- Closes one side of a tracked vehicle's welded hull and locates its axles. 40 a year.
- Datum: x rearward from the vehicle's middle, heights from the ground.
- Bent tub butts on the inner face. Its outer faces are at x -325.5 and 353.5 and height 61.5, with 45° lower corners about 35 mm long each way. Deck underside: 337.
- Idler axle: height 151, slides from x -290.5 to -260.5; 20 mm spigot with flats 17 apart.
- Road axles: x -68 and 84, height 91; 20 mm spigots.
- Drive axis: x 280.5, height 151. Housing spigot 69.92 × 5 long; four M8 on an 85 circle at 45°; two M8 46 below the axis, 46 to each side.
- Landing: 1.03 kN per wheel, 80 outside the wall. A backing plate shares the bending.
- Mud and rain. The track runs 25 outside the wall. A 92 × 54 cover with a gasket travels with the idler axle and closes its slot; a snap-in plug closes a spare 8 mm hole.

The wall is flat and holds every axle position, so I laser-cut it from 4 mm 5052, which welds well.

The outline stands about 1.5 mm proud of the tub at front, floor and rear, which leaves a ledge for an outside fillet weld. The top edge stops at 337, under the deck.

The idler slot is 50.2 long and 17.3 high: the axle's flats slide with 0.3 play and cannot turn. Road axles get 20.2 holes.

The drive bore is 70, for 0.08 clearance on the housing spigot. Welding would pull a finished bore out of place, so it is cut small and bored afterwards. The model shows the finished bore; in the laser's file it must be 68, which leaves 1 mm a side to bore. At 4 mm thick the wall takes most of the 5 mm spigot. The six M8 holes are 9 mm. The spare 8 mm hole lies at x 52, height 178, and must have its plug, or rain gets into the hull.

The model, in FreeCAD:

```python
"""Side wall, lying flat: x runs rearward from the vehicle's middle, y is the height above the ground, z the thickness."""

import math
import FreeCAD as App
import Part
from FreeCAD import Vector

CLEAR = {3: 3.4, 4: 4.5, 5: 5.5, 6: 6.6, 8: 9, 10: 11}  # clearance holes
PITCH, PITCHES, TEETH = 51, 38, 16
BELT_T = 8
CLEAT_H = 18
AXLE_X = (PITCHES - TEETH) * PITCH / 4
IDLER_D = 250
ROAD_D = 130
AXLE_Z = CLEAT_H + BELT_T + IDLER_D / 2
ROAD_Z = CLEAT_H + BELT_T + ROAD_D / 2
ROAD_X = (-68, 84)
WALL_T = 4
HULL_FRONT, HULL_REAR, HULL_TOP = -327, 355, 337
HULL_BOTTOM = 60
KNEE = 35
SPARE_HOLE, SPARE_D = (52, 178), 8
SPIGOT_HOLE = 20.2
SLOT_W = 17.3
TAKE_UP, SLACKEN = 10, 20  # the take-up follows a track that has grown by 1%
GEARBOX_PCD = 85
GEARBOX_PILOT_D = 70
GEARBOX_FEET = [(-46, -46), (46, -46)]


def bolt_circle(diameter, count, start=0, centre=(0, 0)):
    angles = [math.radians(start + k * 360 / count) for k in range(count)]
    return [(centre[0] + diameter / 2 * math.cos(a), centre[1] + diameter / 2 * math.sin(a)) for a in angles]


GEARBOX_HOLES = bolt_circle(GEARBOX_PCD, 4, 45)


def hole(x, y, diameter):
    return Part.makeCylinder(diameter / 2, WALL_T, Vector(x, y, 0))


def take_up_slot(x, y):
    """Slot with round ends for the spigot and flats SLOT_W apart."""
    r, h = SPIGOT_HOLE / 2, SLOT_W / 2
    end = (SLACKEN + TAKE_UP) / 2
    corner = end + math.sqrt(r**2 - h**2)
    a, b = Vector(x - corner, y - h, 0), Vector(x + corner, y - h, 0)
    c, d = Vector(x + corner, y + h, 0), Vector(x - corner, y + h, 0)
    outline = Part.Wire([
        Part.LineSegment(a, b).toShape(),
        Part.Arc(b, Vector(x + end + r, y, 0), c).toShape(),
        Part.LineSegment(c, d).toShape(),
        Part.Arc(d, Vector(x - end - r, y, 0), a).toShape(),
    ])
    return Part.Face(outline).extrude(Vector(0, 0, WALL_T))


def axle_openings(drive_bore):
    openings = [take_up_slot(-AXLE_X + (SLACKEN - TAKE_UP) / 2, AXLE_Z)]
    openings += [hole(x, ROAD_Z, SPIGOT_HOLE) for x in ROAD_X]
    openings.append(hole(AXLE_X, AXLE_Z, drive_bore))
    openings += [hole(AXLE_X + x, AXLE_Z + y, CLEAR[8]) for x, y in GEARBOX_HOLES + GEARBOX_FEET]
    return openings


points = [(HULL_FRONT, HULL_TOP), (HULL_FRONT, HULL_BOTTOM + KNEE + 2), (HULL_FRONT + KNEE + 2, HULL_BOTTOM), (HULL_REAR - KNEE - 2, HULL_BOTTOM),
          (HULL_REAR, HULL_BOTTOM + KNEE + 2), (HULL_REAR, HULL_TOP)]
outline = Part.makePolygon([Vector(x, y, 0) for x, y in points + points[:1]])
wall = Part.Face(outline).extrude(Vector(0, 0, WALL_T))
wall = wall.cut([hole(*SPARE_HOLE, SPARE_D)] + axle_openings(GEARBOX_PILOT_D))

result = wall
Part.show(result)
```
